The upper arm of a welding robot hangs on this shaft, and two balancing springs pull on its ends. Put z = 0 at the middle of the lower arm, positive to the left; the shaft goes in from the left.

Two taper roller bearings, bore 30, have their backs at z ±44. The upper arm's ears have 40 mm bores from 55 to 78 on each side. The left ear has four M6 threads on a 55 mm circle. In the right ear a sleeve, bore 30.05, runs from −44 to −81; an M30 x 1.5 nut, 9 wide, follows it and sets the bearings' preload. Outside each bearing, from |z| 44.5 to 51.5, stands a 40 x 55 x 7 shaft seal; the left one runs on the shaft, the right one on the sleeve. Spring rollers with 16 mm bushes turn between |z| 105.5 and 120, each kept on by a washer and an M8 screw.

The left ear can load the shaft with 6 kN, and each spring with 1.2 kN at |z| 113. 1,000 a year.

Since it enters from the left, the shaft steps down to the right: 40 mm in the left ear and under the left seal, 30 through both bearings, then the thread. The step at z 44 is the left bearing's shoulder. The nut pushes the sleeve against the right bearing and closes the pair.

A 68 mm collar, 6 thick, is screwed to the left ear, so the shaft can't turn or creep.

The worst bending is at the left bearing's middle, with 6 kN from the ear at 31 mm and 1.2 kN from the spring at 77.5 mm: 279 N m on 30 mm, or 105 N/mm². Tempered 42CrMo4 bears that with a wide margin and gives a sound thread. Where the end drops from 26 to 16 mm, round the M8 hole, a spring gives 1,200 x 7.5 / 377 = 24 N/mm².

The shaft is turned between chuck and tailstock and ground on its seats and under the seal's lip. A 27.5 mm groove ends the thread. Each end is tapped M8, 16 deep.

CAD program (FreeCAD, mm):

```python
"""Elbow shaft."""

import math
import FreeCAD as App
import Part
from FreeCAD import Vector


def polar(radius, angle):
    return radius * math.cos(math.radians(angle)), radius * math.sin(math.radians(angle))


def bolt_circle(d, count, first=0):
    return [polar(d / 2, first + 360 * k / count) for k in range(count)]


LEAD_IN = 0.5
PLAY = 0.04  # a pilot under its bore
PITCH = {2.5: 0.45, 3: 0.5, 4: 0.7, 5: 0.8, 6: 1, 8: 1.25, 10: 1.5, 12: 1.75, 16: 2}
CLEAR = {2.5: 2.9, 3: 3.4, 4: 4.5, 5: 5.5, 6: 6.6, 8: 9, 10: 11, 16: 18}
CENTRE = [(0, 0)]
EAR_Y = (55, 78)
ELBOW_CONE = 44
ELBOW_SHAFT = (-120, (16 - PLAY, -105.5), (26, -90), (30, -78), (27.5, -74), (30, ELBOW_CONE), (40 - PLAY, EAR_Y[1]), (68, 84), (26, 105.5), (16 - PLAY, 120))
COLLAR_SCREWS = bolt_circle(55, 4, 45)


def contour(profile, edge=LEAD_IN):
    """The (radius, z) points of a turned profile, with its open corners chamfered."""
    rows, z, points = profile[1:], profile[0], []
    for k, (d, end) in enumerate(rows):
        r = d / 2
        before = r - rows[k - 1][0] / 2 if k else math.inf
        after = r - rows[k + 1][0] / 2 if k + 1 < len(rows) else math.inf
        points += [(r - edge, z), (r, z + edge)] if before > 2 * edge else [(r, z)]
        points += [(r, end - edge), (r - edge, end)] if after > 2 * edge else [(r, end)]
        z = end
    return points


def turned(profile):
    points = [(0, profile[0])] + contour(profile) + [(0, profile[-1][1])]
    wire = Part.makePolygon([Vector(r, 0, z) for r, z in points + points[:1]])
    return Part.Face(wire).revolve(Vector(0, 0, 0), Vector(0, 0, 1), 360)


def holes(shape, places, mouth, rows):
    """Stepped holes from a face: each row is (diameter, level of its floor)."""
    for x, y in places:
        z = mouth
        for d, end in rows:
            axis = Vector(0, 0, math.copysign(1, end - z))
            shape = shape.cut(Part.makeCylinder(d / 2, abs(end - z), Vector(x, y, z), axis))
            z = end
    return shape


def drill(shape, places, mouth, *rows):
    return holes(shape, places, mouth, rows)


def tap(shape, places, d, mouth, end):
    """Blind threads, drilled three pitches deeper."""
    return holes(shape, places, mouth, ((d, end), (round(d - PITCH[d], 1), end + math.copysign(3 * PITCH[d], end - mouth))))


shaft = turned(ELBOW_SHAFT)
shaft = drill(shaft, COLLAR_SCREWS, EAR_Y[1], (CLEAR[6], EAR_Y[1] + 6))
for side in (1, -1):
    shaft = tap(shaft, CENTRE, 8, side * ELBOW_SHAFT[0], side * (ELBOW_SHAFT[0] + 16))

result = shaft.removeSplitter()
Part.show(result)
```
